- Keeps the enamelled wire of a 24 V motor coil off the punched steel edges of its slot.
- The slot lies between two 7.5 mm teeth set 60° apart, in a stack 50 mm long. Measured along a tooth from the motor's axis, it runs from 15.6 mm (under the tooth's tip) to 21.3 mm. Its corners have 0.5 mm radii at the teeth and 3 mm in the middle of the back.
- The mouth toward the rotor is 2.8 mm wide and must stay open for the wire.
- At each end of the stack lies a plastic plate, 1.5 mm thick, with the same slot outline.
- Four 1.2 mm wires at a 1.3 mm pitch lie side by side along each tooth, so thickness is scarce.
- Windings reach about 120 °C and are varnished afterwards.
- 9,000 a year.

The voltage is low, so the film is there against chafing more than against breakdown, and thin film will do. Four wires take 3 × 1.3 + 1.2 = 5.1 mm of a 5.7 mm window; 0.25 mm of PET at each end leaves 5.2.

The liner follows the slot wall from under one tooth tip, round the back, to the other. Each end turns in under the tip for 3.3 mm and stops about 0.3 mm before the mouth, so the wire's way in stays free.

It is 51.4 mm long. The extra 0.7 mm at each end reaches into the plastic plates, which covers the joint between steel and plastic, where a wire would otherwise find a bare edge.

The blank is flat, so a laser cuts it without a tool, and it is folded hot over a form to keep its shape until the varnish fixes it.

CAD program (OpenSCAD, mm):

```openscad
// Slot liner.

$fn = 96;

SHEET_T = 0.5;  // over coat and bond; a sheet more or less keeps the stack within 0.25 of its length
SHEETS = 100;
TEETH = 6;
TOOTH_W = 7.5;
SHOE_R = 15.6;  // the winding window, along a tooth
YOKE_R = 21.3;
SLOT_FILLET = 0.5;
SLOT_BACK_FILLET = 3;
LINER_T = 0.25;
LINER_CUFF = 0.7;
LINER_LIP = 3.3;
STACK_L = SHEETS * SHEET_T;
TOOTH_ANGLE = 360 / TEETH;

function turned(point, angle) =
    [point.x * cos(angle) - point.y * sin(angle), point.x * sin(angle) + point.y * cos(angle)];

function xy(corner) = [corner.x, corner.y];
function unit(v) = v / norm(v);

// The points of an arc of radius r that rounds the corner at p, between its neighbours.
function fillet(before, p, after, r) =
    let (
        a = unit(before - p),
        b = unit(after - p),
        half = acos(a * b) / 2,
        centre = p + unit(a + b) * r / sin(half),
        spoke = p + a * r / tan(half) - centre,
        start = atan2(spoke.y, spoke.x),
        sweep = sign(cross(p - before, after - p)) * (180 - 2 * half),
        steps = ceil($fn * abs(sweep) / 360)
    )
    [for (i = [0:steps]) centre + r * [cos(start + sweep * i / steps), sin(start + sweep * i / steps)]];

// A face through corners [x, y, fillet radius].
module outline(corners) {
    n = len(corners);
    polygon([
        for (i = [0:n - 1])
            let (p = xy(corners[i]), r = corners[i][2])
            each r > 0
                ? fillet(xy(corners[(i + n - 1) % n]), p, xy(corners[(i + 1) % n]), r)
                : [p]
    ]);
}

// Corners round the slot that lies along +x, from those of one side, which are given along and across their tooth.
// The last corner of the side lies on the middle of the slot.
function slot_corners(side) =
    let (half = [for (c = side) let (p = turned(c, -TOOTH_ANGLE / 2)) [p.x, p.y, c[2]]])
    concat(half, [for (i = [len(half) - 2:-1:0]) [half[i].x, -half[i].y, half[i][2]]]);

// How far across a tooth, at u along it, the middle of the slot lies.
function across_to_mouth(u) = u * tan(TOOTH_ANGLE / 2);

// One side of a slot's wall, moved inward by inset, from under the shoe to the middle of the yoke.
function slot_wall(inset, lip_end) =
    let (shoe = SHOE_R + inset, yoke = YOKE_R - inset, flank = TOOTH_W / 2 + inset)
    [
        [shoe, lip_end, 0],
        [shoe, flank, SLOT_FILLET - inset],
        [yoke, flank, SLOT_FILLET - inset],
        [yoke, across_to_mouth(yoke), SLOT_BACK_FILLET - inset]
    ];

outside = slot_corners(slot_wall(0, TOOTH_W / 2 + LINER_LIP));
inside = slot_corners(slot_wall(LINER_T, TOOTH_W / 2 + LINER_LIP));

linear_extrude(height = STACK_L + 2 * LINER_CUFF)
    outline(concat(outside, [for (i = [len(inside) - 1:-1:0]) inside[i]]));
```
